Four loose motor leads leave the underside of a stepper motor at the end of a gantry and need a fixed point before they run on behind the beam. The motor is 86 mm square and 82 mm long and stands on a vertical plate, with its leads coming out 71 mm from that plate. The plate has two 4.5 mm holes, 44 mm to the rear of the motor's axis and 63 and 71 mm below it; 6 mm of plate lies between their screw heads and this piece, and the plate ends 50 mm from the axis. The leads pass from front to rear through a rubber grommet made for an 8 mm hole in a 10 mm wall. Allow for a tug of 50 N. We need 60 a year.

A short bar does this job, so I saw 10 × 16 mm 6061-T6 flat bar to 78 mm, drill it in a jig and tumble it. There is nothing to mill or fold.

Two M4 threads, 8 mm apart and 12 mm deep, go into one end, so the bar stands straight out from the plate under the motor. Two screws keep it from turning. With its middle 67 mm below the axis, its top is 16 mm under the motor, which leaves room for the leads to loop.

The 8 mm eye lies 9 mm from the free end, 69 mm from the plate and so almost level with the leads' exit. The bar's 10 mm width is the wall that the grommet needs. A sideways tug of 50 N at the eye bends the root with 3.45 N m, about 13 MPa.

The model, in CadQuery:

```python
"""Lead arm. A flat bar under the motor; the leads pass through its eye.

Its origin is the middle of the end that lies on the plate, 44 mm to the rear of the motor's axis and 67 mm below it.
x runs to the rear and y up; the bar runs away from the plate toward -z.
"""

import math
import cadquery as cq

PITCH = {3: 0.5, 4: 0.7, 5: 0.8, 6: 1, 8: 1.25}
TAP_DRILL = {3: 2.5, 4: 3.3, 5: 4.2, 6: 5, 8: 6.8}
DRILL_POINT = 140
RUN_OUT = 3  # pitches of drilled hole under a blind thread
ARM_L = 78
ARM_W = 10
ARM_H = 16
ARM_SCREWS, ARM_THREAD, ARM_EYE, ARM_EYE_END = 8, 12, 8, 9


def drill_tip(d):
    return d / 2 / math.tan(math.radians(DRILL_POINT / 2))


def turned(*points):
    """A solid of revolution about z through (radius, z) points."""
    return cq.Workplane("XZ").polyline(points).close().revolve(360, (0, 0, 0), (0, 1, 0))


def blind_thread(m, depth):
    """The room of a blind tapped hole that enters at z = 0."""
    core, floor = TAP_DRILL[m], depth + RUN_OUT * PITCH[m]
    return turned((0, 0), (m / 2, 0), (m / 2, -depth), (core / 2, -depth), (core / 2, -floor), (0, -floor - drill_tip(core)))


thread = blind_thread(4, ARM_THREAD)

arm = (
    cq.Workplane("XY")
    .rect(ARM_W, ARM_H)
    .extrude(-ARM_L)
    .cut(thread.translate((0, -ARM_SCREWS / 2, 0)))
    .cut(thread.translate((0, ARM_SCREWS / 2, 0)))
    .faces(">X")
    .workplane(origin=(0, 0, ARM_EYE_END - ARM_L))
    .hole(ARM_EYE)
)

result = arm
```
